This end wall of a hose reel keeps four layers of 17 mm hose, up to a 144 mm radius, on a drum of 152 mm outside and 149.6 mm inside, and it also passes the crank's force to a 29.6 mm axle with a 32 mm shoulder. Seen from outside, with angles counter-clockwise, the handle stands at 124 mm radius and 122°, held by an M8 screw between 24 mm washers and loaded with up to 150 N about 44 mm out. The hose leaves an outside clamp at 97.5 mm radius and -40°, its centre 15 mm off the wall, and must run counter-clockwise onto the drum inside, past rubber edging 1.5 mm thick; 1,500 a year, for daily washdown.

One sheet serves as wall and crank arm, so it must carry about 18 N m of crank torque: 150 N at the grip's middle, 119 mm from the axis. It is 2 mm 304, spun to 300 mm. A 3.5 mm step enters the drum, a 6° dish follows, and the rim turns out by about 11 mm. These folds stiffen it, and the profile only rises, as spinning needs. The flat centre has a 30 mm hole and rests on the axle's shoulder.

The hose has to cross about 25 mm, from outside to inside. The slot follows a 97 mm radius from -25° to 35°, a 102 mm arc, so the hose slants gently. Its 30 mm width leaves 27 mm between the edging. The ends are round, to suit a milling cutter.

The 8.5 mm handle hole is drilled square to the dish. This gives the washers a straight seat, but the handle leans 6° inward.

The model, in FreeCAD:

```python
"""Outer flange."""

import FreeCAD as App
import Part
from FreeCAD import Vector
from math import atan2, cos, degrees, radians, sin, tan

THICK_SHEET = 2
HUB_BORE = 30
FLANGE_D, FLANGE_DEPTH, DISH, RIM_R = 300, 22, 6, 6
STEP_FLOOR_D, STEP_D, STEP_DEPTH = 137, 145, 3.5
SLOT_W, SLOT_R, SLOT_START, SLOT_ARC = 30, 97, -25, 60  # the hose slants through the outer flange onto the drum
CRANK_R, CRANK_ANGLE, CRANK_HOLE = 124, 122, 8.5


def dish(r):
    """Height of a flange's hollow side over its centre, at radius r."""
    return STEP_DEPTH + (r - STEP_D / 2) * tan(radians(DISH))


def polar(r, angle):
    return Vector(r * cos(radians(angle)), r * sin(radians(angle)), 0)


def bend(corner, before, after, radius, depth=0):
    """The start, middle and end of a bend between two slopes, at a depth below the hollow side."""
    reach = radius * tan(radians(abs(after - before) / 2))
    turn = radius if after > before else -radius
    d = polar(1, before)
    centre_x = corner[0] - reach * d.x - turn * d.y
    centre_z = corner[1] - reach * d.y + turn * d.x
    points = []
    for angle in before, (before + after) / 2, after:
        d = polar(1, angle)
        points.append(Vector(centre_x + (turn + depth) * d.y, 0, centre_z - (turn + depth) * d.x))
    return points


def on_dish(r, angle):
    """A place on a flange's hollow side, square to the sheet."""
    around = App.Placement(Vector(0, 0, 0), App.Rotation(Vector(0, 0, 1), angle))
    tilted = App.Placement(Vector(r, 0, dish(r)), App.Rotation(Vector(0, 1, 0), -DISH))
    return around * tilted


CRANK = on_dish(CRANK_R, CRANK_ANGLE)


def flange(thickness, centre_hole):
    """A sheet disc: centre, step into the drum, dish and turned rim."""
    rim = FLANGE_D / 2 - thickness
    step = degrees(atan2(STEP_DEPTH, (STEP_D - STEP_FLOOR_D) / 2))
    bends = [
        ((STEP_FLOOR_D / 2, 0), 0, step, 2 * thickness),
        ((STEP_D / 2, STEP_DEPTH), step, DISH, 3 * thickness),
        ((rim, dish(rim)), DISH, 90, RIM_R),
    ]

    first = Vector(centre_hole / 2, 0, 0)
    last = first
    profile = []
    for b in bends:
        start, middle, end = bend(*b)
        profile += [Part.LineSegment(last, start), Part.Arc(start, middle, end)]
        last = end
    for corner in Vector(rim, 0, FLANGE_DEPTH), Vector(rim + thickness, 0, FLANGE_DEPTH):
        profile.append(Part.LineSegment(last, corner))
        last = corner
    for b in reversed(bends):
        start, middle, end = bend(*b, depth=thickness)
        profile += [Part.LineSegment(last, end), Part.Arc(end, middle, start)]
        last = start
    for corner in Vector(centre_hole / 2, 0, -thickness), first:
        profile.append(Part.LineSegment(last, corner))
        last = corner

    face = Part.Face(Part.Wire([p.toShape() for p in profile]))
    return face.revolve(Vector(0, 0, 0), Vector(0, 0, 1), 360)


def hose_slot():
    """The room of the slot in the outer flange."""
    inner, outer = SLOT_R - SLOT_W / 2, SLOT_R + SLOT_W / 2
    middle, end = SLOT_START + SLOT_ARC / 2, SLOT_START + SLOT_ARC
    end_tip = polar(SLOT_R, end) + polar(SLOT_W / 2, end + 90)
    start_tip = polar(SLOT_R, SLOT_START) + polar(SLOT_W / 2, SLOT_START - 90)
    outline = [
        Part.Arc(polar(outer, SLOT_START), polar(outer, middle), polar(outer, end)),
        Part.Arc(polar(outer, end), end_tip, polar(inner, end)),
        Part.Arc(polar(inner, end), polar(inner, middle), polar(inner, SLOT_START)),
        Part.Arc(polar(inner, SLOT_START), start_tip, polar(outer, SLOT_START)),
    ]
    face = Part.Face(Part.Wire([arc.toShape() for arc in outline]))
    face.translate(Vector(0, 0, -FLANGE_DEPTH))
    return face.extrude(Vector(0, 0, 2 * FLANGE_DEPTH))


slot = hose_slot()
crank_hole = Part.makeCylinder(
    CRANK_HOLE / 2,
    3 * THICK_SHEET,
    CRANK.multVec(Vector(0, 0, -2 * THICK_SHEET)),
    CRANK.Rotation.multVec(Vector(0, 0, 1)),
)

result = flange(THICK_SHEET, HUB_BORE).cut(crank_hole).cut(slot)
Part.show(result)
```
